The right front wheel of a toy car turns freely in this piece, which also covers the end of the arm that holds it. From the wheel's axis and inner face, outward: the wheel is 72 mm across, its hub ends at 9.5 mm, and a 6 mm stub runs on to 17, where a screw with an 8 mm flange head closes it. The arm ends in an upright blade between 11.7 and 14.7 mm, with a 9.6 mm hole round the axis and pilots for two 2.6 x 7 mm screws: one 26.5 mm ahead and 3.8 above, one 45.5 behind and 12.4 above. The floor pushes up with 20 N at 1.2 mm from the inner face when a child leans on the car, and the floor itself lies 36 mm below the axis.

The wheel needs a long bearing in little width. I put it through the hole in the blade: a 9 mm sleeve from 9.6 to 16.7 mm, bored 6.3 for the stub. The stub's length then leaves 0.4 mm of end play under the screw's flange. The load acts 12 mm from the bearing's middle, so the moment is 20 x 12 = 240 N mm.

The carrier is an ABS dish open toward the wheel, with 1.5 mm walls, and it hides the blade. Its round part has a radius of 31.5 mm and stays 4.5 off the floor; a nose and a tail reach out to the two screws. Six ribs, 1.1 mm thick, run from the bearing to the screws and rim, and keep the thin face from flexing.

A rectangular socket, 21 x 12.4 mm, stands 3.5 proud outside. The flange screw sits at its bottom, within reach of a screwdriver but guarded from knocks.

CAD program (build123d, mm):

```python
"""Right carrier."""

import math
from build123d import *

THIN = 1.5
DRAFT = 1
SKIN_DRAFT = 2
RIB_DRAFT = 0.6
CLEAR = 2.9
WELL = 5.6  # takes the head and a PH1 driver
TUBE = 8.2
WELL_FLOOR = 1.6
HUB_TO = 9.5
STUB_D = 6
STUB_TO = 17
CARRIER_R, CARRIER_IN, CARRIER_OUT, DOME_R = 31.5, 9.5, 18.5, 20
CARRIER_NOSE = [(-20, 18), (-35, 18), (-38, 4.5), (-27, -16)]
CARRIER_TAIL = [(15, 19), (57, 21), (62, 18.5), (55, 5), (26, -10), (15, -10)]
CARRIER_SCREWS = [(-26.5, 3.8), (45.5, 12.4)]
CARRIER_RIBS, CARRIER_RIB = [172, 15, 38, 90, -40, -90], 1.1  # from the bearing to the screws and the rim
SOCKET_SIZE, SOCKET_H, SOCKET_TAIL, SOCKET_WELL = (21, 12.4), 3.5, 29, 9.4
BLADE_OUT = 14.7
SIDE = Plane.YZ  # sketches of the side view, raised along x


def sense(points):
    """1 if the polygon runs anticlockwise, else -1."""
    return 1 if sum(a[0] * b[1] - b[0] * a[1] for a, b in zip(points, points[1:] + points[:1])) > 0 else -1


def outline(points, radius=0):
    with BuildSketch() as sketch:
        Polygon(*[p[:2] for p in points[::sense(points)]], align=None)
        for u, v, sweep in [p for p in points if p[2:]]:
            fillet(sketch.vertices().sort_by_distance((u, v, 0))[0], abs(sweep))
        if radius:
            fillet(sketch.vertices(), radius)
    return sketch.sketch


def corners(u0, u1, v0, v1, grow=0):
    return [(u0 - grow, v0 - grow), (u1 + grow, v0 - grow), (u1 + grow, v1 + grow), (u0 - grow, v1 + grow)]


def rect(u0, u1, v0, v1, grow=0, radius=0):
    return outline(corners(u0, u1, v0, v1, grow), radius)


def inset(points, by):
    """The polygon with every side moved inward."""
    rounds = [p[2:] for p in points]
    points = [p[:2] for p in points]
    sides = list(zip(points, points[1:] + points[:1]))
    way = sense(points)
    normals = [(way * (a[1] - b[1]) / math.dist(a, b), way * (b[0] - a[0]) / math.dist(a, b)) for a, b in sides]
    return [(*(p[i] + by * (m[i] + n[i]) / (1 + m[0] * n[0] + m[1] * n[1]) for i in (0, 1)), *(r - by for r in radius))
            for p, radius, m, n in zip(points, rounds, normals[-1:] + normals, normals)]


def tan(angle):
    return math.tan(math.radians(angle))


def pad(sketch, start, end, angle=DRAFT, on=Plane.XY):
    """The sketch extruded from start to end, narrowing by the draft angle (widening if it is negative)."""
    way = Vector(0, 0, math.copysign(1, end - start))
    with BuildPart() as feature:
        extrude(Pos(0, 0, start) * sketch, abs(end - start), dir=way, clean=False)
        if angle:
            draft([f for f in feature.faces() if abs(f.normal_at().Z) < 0.5], Plane((0, 0, start), z_dir=way), angle)
    return feature.part.solid().moved(on.location)


def turned(profile, at=(0, 0), on=Plane.XY):
    """A profile of (radius, height) revolved about the plane's normal."""
    with BuildPart() as feature:
        revolve(Plane.XZ * outline(profile), Axis.Z, clean=False)
    return feature.part.solid().moved(on.location * Pos(*at))


def peg(at, d, start, end, angle=RIB_DRAFT, on=Plane.XY):
    """A round boss or core pin, d across at start, narrowing toward end (widening if the angle is negative)."""
    return turned([(0, start), (d / 2, start), (d / 2 - abs(end - start) * tan(angle), end), (0, end)], at, on)


def clipped(features, *bodies):
    """Ribs and bosses, ended inside the wall."""
    limit = bodies[0].fuse(*bodies[1:]) if bodies[1:] else bodies[0]
    return [solid for feature in features for solid in (feature & limit).solids()]


def carrier_outline(inward=0):
    with BuildSketch() as sketch:
        Circle(CARRIER_R - inward)
        add([outline(inset(CARRIER_NOSE + [(0, 0)], inward)), outline(inset(CARRIER_TAIL, inward))])
        if not inward:
            fillet(sketch.vertices(), THIN)
    return sketch.sketch


hand = -1

(long, high), top, floor, seat_x = SOCKET_SIZE, CARRIER_OUT + SOCKET_H, STUB_TO - 0.3, BLADE_OUT + WELL_FLOOR
with BuildPart() as plate:
    add(pad(carrier_outline(), CARRIER_IN, CARRIER_OUT, SKIN_DRAFT, SIDE))
    fillet(plate.faces().sort_by(Axis.X)[-1].edges(), 0.9)
    add(pad(carrier_outline(THIN), CARRIER_IN, CARRIER_OUT - THIN, SKIN_DRAFT, SIDE), mode=Mode.SUBTRACT)
    add(turned([(0, CARRIER_OUT), (DOME_R - 1, CARRIER_OUT), (DOME_R - 6, CARRIER_OUT + 0.8), (0, CARRIER_OUT + 0.8)], on=SIDE))
    add(pad(rect(-long / 2, long / 2, -high / 2, high / 2), CARRIER_OUT, top, DRAFT, SIDE))
    add([pad(outline([(CARRIER_OUT - 0.2, long / 2 - 0.5), (top - 0.1, long / 2 - 0.5), (CARRIER_OUT + 0.5, SOCKET_TAIL),
                      (CARRIER_OUT - 0.2, SOCKET_TAIL)]), way * (high / 2 - 1.3), way * (high / 2 - 0.1), 0)
         for way in (1, -1)])
    add(pad(rect(-long / 2, long / 2, -high / 2, high / 2, -1.2), CARRIER_OUT + 1, top + 1, -DRAFT, SIDE), mode=Mode.SUBTRACT)
    add(clipped([pad(Rot(0, 0, turn) * rect(4, 65, -CARRIER_RIB / 2, CARRIER_RIB / 2), BLADE_OUT + 0.2, CARRIER_OUT - 1, -DRAFT, SIDE) for turn in CARRIER_RIBS],
                pad(carrier_outline(THIN / 2), CARRIER_IN, CARRIER_OUT, 0, SIDE)))
    # bearing of the wheel's stub, and seats of the two screws
    add([turned([(0, HUB_TO + 0.1), (4.5, HUB_TO + 0.1), (4.6, floor - THIN), (6.1, floor - THIN), (6.2, CARRIER_OUT - 1), (0, CARRIER_OUT - 1)], on=SIDE),
         *[peg(at, TUBE - 0.4, BLADE_OUT, CARRIER_OUT - 1, -DRAFT, SIDE) for at in CARRIER_SCREWS]])
    add([peg((0, 0), SOCKET_WELL, floor, top, -DRAFT, SIDE), *[peg(at, WELL, seat_x, CARRIER_OUT + 1, -DRAFT, SIDE) for at in CARRIER_SCREWS]],
        mode=Mode.SUBTRACT)
    add([peg((0, 0), STUB_D + 0.3, HUB_TO, top, -RIB_DRAFT, SIDE), *[peg(at, CLEAR, CARRIER_IN, top, 0, SIDE) for at in CARRIER_SCREWS]], mode=Mode.SUBTRACT)
    if hand < 0:
        mirror(about=Plane.YZ, mode=Mode.REPLACE)

result = plate.part
```
